This link carries a crank's push and pull, up to 30 kN, to the upper arm of a robot, and swings slowly about both ends in dust and oil mist. Two self-aligning roller bearings (30 × 62 × 25 mm) lie 950 mm apart, the lower one centred 18.5 mm beside a crank's face and the upper one in a gap 37 mm wide. Round their axes there is 51 mm of room at the lower end, where a motor passes, and 45 mm at the upper; 200 links are made a year.

The link sees almost pure push and pull, so a straight bar with an eye at each end does the job. It is sand-cast in aluminium A356, and only the eyes are faced and bored.

The bar is 66 × 30 mm. Its rear edge is hollowed to a 270 mm radius, which leaves 47 mm at the narrowest point, 9.5 mm off the line of force. Pull and bending there add up to about 22 + 26 = 48 MPa. Taking that narrow section over the whole length, it would buckle at about 80 kN.

The eyes have 43 mm radius and are 35 mm wide, which leaves 1 mm beside the crank and on each side in the upper gap. Both seats are bored from the same side to 61.97 mm, so they grip when warm, and end at a 5 mm shoulder.

The part in build123d (millimetres):

```python
"""Rod."""

import math
from build123d import *

LOWER_ARM = 950
STOCK = 3  # on cast faces that are machined
DRAFT = 1.5
EDGE = 0.5  # lead-in chamfers
TIGHT = -0.02  # a bearing's seat is bored at least this much under the ring's size
WARM = 0.00048  # of the diameter: what an aluminium seat outgrows a steel ring by at 68 C
ROD_BEARING = (30, 62, 25, 340)  # sealed spherical roller bearing 2206


def ring_seat(outside):
    """A bore in aluminium that still grips a steel ring when the robot is warm."""
    return outside + min(TIGHT, -round(WARM * outside, 2))


def polar(radius, angle, centre=(0, 0)):
    return centre[0] + radius * math.cos(math.radians(angle)), centre[1] + radius * math.sin(math.radians(angle))


def grown(circles, by):
    return [(x, y, r + by) for x, y, r in circles]


CENTRE = [(0, 0)]
ROD_WIDTH, ROD_THICK, ROD_HALF, ROD_EYE = 66, 30, 17.5, 43
ROD_RELIEF = (-284, 147, 270)


def spots(side, points=CENTRE):
    """A plane at each point, its z looking out of the side."""
    if isinstance(side, Plane):
        return [Plane(side.from_local_coords(p), side.x_dir, side.z_dir) for p in points]
    (sign, axis), level = side
    k = "XYZ".index(axis)
    out = [float(sign + "1") * (i == k) for i in range(3)]
    return [Plane((*p[:k], level, *p[k:]), (0, 1, 0) if k == 0 else (1, 0, 0), out) for p in points]


def belt(circles, level=0):
    """The face inside a belt that runs anticlockwise round circles (x, y, r)."""
    pairs = list(zip(circles, [*circles[1:], circles[0]]))
    turns = [math.degrees(math.atan2(b[1] - a[1], b[0] - a[0]) - math.acos((a[2] - b[2]) / math.dist(a[:2], b[:2]))) for a, b in pairs if a != b]
    edges = [] if turns else [Edge.make_circle(circles[0][2], Plane((*circles[0][:2], level)))]
    for k, turn in enumerate(turns):
        a, b = pairs[k]
        wrap = (turn - turns[k - 1]) % 360
        edges.append(Edge.make_three_point_arc(*[(*polar(a[2], turn - wrap * f, a), level) for f in (1, 0.5, 0)]))
        edges.append(Edge.make_line((*polar(a[2], turn, a), level), (*polar(b[2], turn, b), level)))
    return Face(Wire(edges))


def drafted(circles, start, end, edge=0, draft=DRAFT):
    """A body that narrows from the outline at start to end, where its edge is rounded."""
    inset = abs(end - start) * math.tan(math.radians(draft))
    body = Solid.make_loft([belt(circles, start).outer_wire(), belt(grown(circles, -inset), end).outer_wire()], ruled=True)
    return body.fillet(edge, at_level(body, end)) if edge else body


def at_level(body, level):
    return [e for e in body.edges() if all(abs(e.position_at(t).Z - level) < 0.001 for t in (0, 0.3, 1))]


def two_sided(circles, half, edge=0, draft=DRAFT):
    """An outline in x and z, drafted to both sides of the parting at y = 0."""
    return drafted(circles, 0, half, edge, draft).fuse(drafted(circles, 0, -half, edge, draft)).rotate(Axis.X, 90)


def spun(points, plane=Plane.XY):
    """Points (radius, z) revolved about a plane's z."""
    points = [p for k, p in enumerate(points) if math.dist(p, points[k - 1]) > 0.0001]
    return Solid.revolve(Face(Wire.make_polygon([(r, 0, z) for r, z in points])), 360, Axis.Z).moved(plane.location)


def faced(side, span=(-1200, 1200), across=(-1200, 1200), above=40):
    """Takes off what stands above a side, within span and across."""
    corners = [p.origin for p in spots(side, [(span[i], across[j]) for i, j in ((0, 0), (1, 0), (1, 1), (0, 1))])]
    add(Solid.extrude(Face(Wire.make_polygon(corners)), spots(side)[0].z_dir * above), mode=Mode.SUBTRACT)


def hollowed(side, points, line, above):
    add([spun([(0, above), (line[0][0], above), *line], plane) for plane in spots(side, points)], mode=Mode.SUBTRACT)


def bored(side, points, d, depth, lead=EDGE, above=0):
    """A flat-bottomed bore. With a lead-in it is a seat; without, it only gives room."""
    hollowed(side, points, [(d / 2 + lead, 0), (d / 2, -lead), (d / 2, -depth), (0, -depth)], above)


def seated(side, points, d, depth, lead=EDGE, above=0):
    """The seat of a bearing's outer ring."""
    bored(side, points, ring_seat(d), depth, lead, above)


eyes = [(0, 0), (0, LOWER_ARM)]
with BuildPart() as part:
    add(two_sided([(*p, ROD_WIDTH / 2) for p in eyes], ROD_THICK / 2, 5))
    add(two_sided([ROD_RELIEF], ROD_THICK, draft=-DRAFT), mode=Mode.SUBTRACT)
    add([two_sided([(*p, ROD_EYE)], ROD_HALF + STOCK) for p in eyes])
    faced(("-Y", -ROD_HALF))
    faced(("+Y", ROD_HALF))
    seated(("-Y", -ROD_HALF), eyes, ROD_BEARING[1], ROD_HALF + ROD_BEARING[2] / 2)
    bored(("-Y", ROD_BEARING[2] / 2), eyes, 55, 6, lead=0)

result = part.part
```
